The standing ring of a sealed ball bearing that swivels in an iron seat. All positions count from the ball plane.

- Outside: a sphere of 52 0/-0.013, 17 mm wide, to ISO 9628 size 205.
- Nine balls of 7.938 mm on a 39 mm circle, with about 0.02 mm of radial play. Their cage reaches 43.2 mm across.
- Grease arrives from a groove in the seat, 2.5 wide, centred at +4.2 mm.
- A seal on each side: a steel cup 46.4 across, whose back rests at 5.4 mm. Its rim is then flared to 47.4 and must be held for good.
- A pin with a knurled shank, 2.1 over the knurl and 1.5 long, stands square to the sphere, 7 degrees to the minus side.
- Load 1,500 N radial and 300 N thrust, at 500 rpm for 20,000 hours.

Yearly need: 50,000.

Rolling contact over that life calls for hard, clean steel: 100Cr6, turned from a forged ring, hardened through, then ground, with the raceway honed. The seal grooves and both holes are cut while it is soft.

The raceway radius is 4.1 mm, 0.52 of the ball. Shoulders of 44 mm stand 1.5 mm above its floor and take thrust both ways, and 2.5 mm of wall remains behind it.

Each seal slips through a 46.5 mouth onto a ledge at 5.4 mm. Above the ledge the bore opens to 47.5, and a 45 degree flank closes over the flared rim.

The grease hole is 1.2 mm, because it must fit the strip of shoulder between the raceway's edge at 3.15 mm and the seal's ledge. The pin's hole is 2 mm across and 1.7 deep, which leaves about 1.1 mm of steel to the raceway.

The model, in OpenSCAD:

```openscad
// Outer ring.

$fn = 96;

SPHERE_D = 52;  // ISO 9628 size 205
OUTER_W = 17;
BALL_D = 7.938;
PITCH_D = 39;
RACE_R = 4.1;
RADIAL_PLAY = 0.02;  // the play is set by the choice of ball gauge
SHOULDER_D = 44;
RACE_SHIFT = RACE_R - BALL_D / 2 - RADIAL_PLAY / 4;
OUTER_RACE_AT = PITCH_D / 2 - RACE_SHIFT;
MOUTH_D = 46.5;
MOUTH_CHAMFER = 0.15;
SEAL_Z = 5.4;
SEAL_W = 0.9;
SEAL_GROOVE_D = 47.5;
LEDGE = (SEAL_GROOVE_D - MOUTH_D) / 2;  // the groove's outer flank slopes 45 degrees
GREASE_Z = 4.2;
GREASE_HOLE_D = 1.2;
PIN_HOLE = 2;
PIN_HOLE_DEPTH = 1.7;
PIN_ANGLE = -84;
PIN_DIP = 7;
PORT_ANGLE = 135;

RING_FN = 144;
eps = 0.01;

module half_section() {
    lip = SEAL_Z + SEAL_W;
    face = OUTER_W / 2;
    polygon([
        [SHOULDER_D / 2, 0],
        [SPHERE_D, 0],
        [SPHERE_D, face],
        [MOUTH_D / 2 + MOUTH_CHAMFER, face],
        [MOUTH_D / 2, face - MOUTH_CHAMFER],
        [MOUTH_D / 2, lip + LEDGE],
        [SEAL_GROOVE_D / 2, lip],
        [SEAL_GROOVE_D / 2, SEAL_Z],
        [SHOULDER_D / 2, SEAL_Z]
    ]);
}

module section() {
    difference() {
        intersection() {
            union() {
                half_section();
                mirror([0, 1]) half_section();
            }
            circle(d = SPHERE_D, $fn = RING_FN);
        }
        translate([OUTER_RACE_AT, 0]) circle(r = RACE_R);
    }
}

module grease_hole() {
    rotate([0, 0, PORT_ANGLE])
        translate([SPHERE_D / 2, 0, GREASE_Z])
            rotate([0, -90, 0])
                cylinder(d = GREASE_HOLE_D, h = BALL_D);
}

module pin_hole() {
    rotate([0, 90 + PIN_DIP, PIN_ANGLE])
        translate([0, 0, SPHERE_D / 2 - PIN_HOLE_DEPTH])
            cylinder(d = PIN_HOLE, h = PIN_HOLE_DEPTH + eps);
}

difference() {
    rotate_extrude($fn = RING_FN) section();
    grease_hole();
    pin_hole();
}
```
